- Holds a ball bearing at its distance from a floating clamp plate, on one M6 screw. Four of these carry a tilting saw frame.
- Datum: the outer face of the fixed panel in which the bearing rolls; distances run outward.
- Bearing 606 (6 × 17 × 6): its outer face is at 1 mm. Only the inner ring, about 10 mm across, may be touched.
- Clamp plate: 4 thick, 8.2 mm hole. It sits between 8 and 12 when clamped, and needs 0.3 of float outward and 1 inward.
- A screw head or a fixed plate bears on the spacer at 12.3.
- A slot 22 mm wide in a 3 mm plate on the panel surrounds it.
- The screw is tightened to 5 N m, about 4.2 kN.
- Dust, no lubrication. 8,000 a year.

The length follows from the stack: 12.3 − 1 = 11.3 mm. What remains is to guide the clamp plate without pinching it, and to stay off the bearing's outer ring.

The outer end is a stem of 8 mm diameter and 5.3 mm length, which gives the 4 mm plate its 0.3 and 1 mm of float. A 14 mm collar stops the plate and passes through the slot. The last 1 mm is a nose of 8.4 mm, which touches only the inner ring.

With a 6.1 mm bore, the stem has 21 mm² of section: 4,200/21 = 200 MPa under the screw. That rules out plastic and leaves common aluminium bar little margin, so it is steel.

It is turned from free-cutting bar, and the parting blade forms the nose, so no second chucking is needed. Tumbling and zinc finish it.

The model, in FreeCAD:

```python
"""Roller spacer. z = 0 is its outer end, 12.3 mm from the panel's face, and z points outward; the bearing is at z = -11.3."""

import FreeCAD as App
import Part
from FreeCAD import Vector

SCALE_T = 3
RETAINER_T = 4
PAD_H = 5
RETAINER_FLOAT = 0.3
RETAINER_DRAW = 1
RETAINER_OUT = SCALE_T + PAD_H + RETAINER_T  # from the panel's face
SPACER_OUT = RETAINER_OUT + RETAINER_FLOAT


def turned(profile):
    """A profile of (radius, height) corners, revolved about z."""
    points = [Vector(r, 0, z) for r, z in profile]
    face = Part.Face(Part.makePolygon(points + points[:1]))
    return face.revolve(Vector(0, 0, 0), Vector(0, 0, 1), 360)


def spacer_profile():
    """The clamp plate floats on the thin end, so that it can be pressed toward the panel."""
    step, end = RETAINER_FLOAT + RETAINER_T + RETAINER_DRAW, SPACER_OUT - 1
    return [(4, 0), (4, -step), (7, -step), (7, 1 - end), (4.2, 1 - end), (4.2, -end)]


profile = spacer_profile()
spacer = turned([(3.05, 0), *profile, (3.05, profile[-1][1])])

result = spacer
Part.show(result)
```
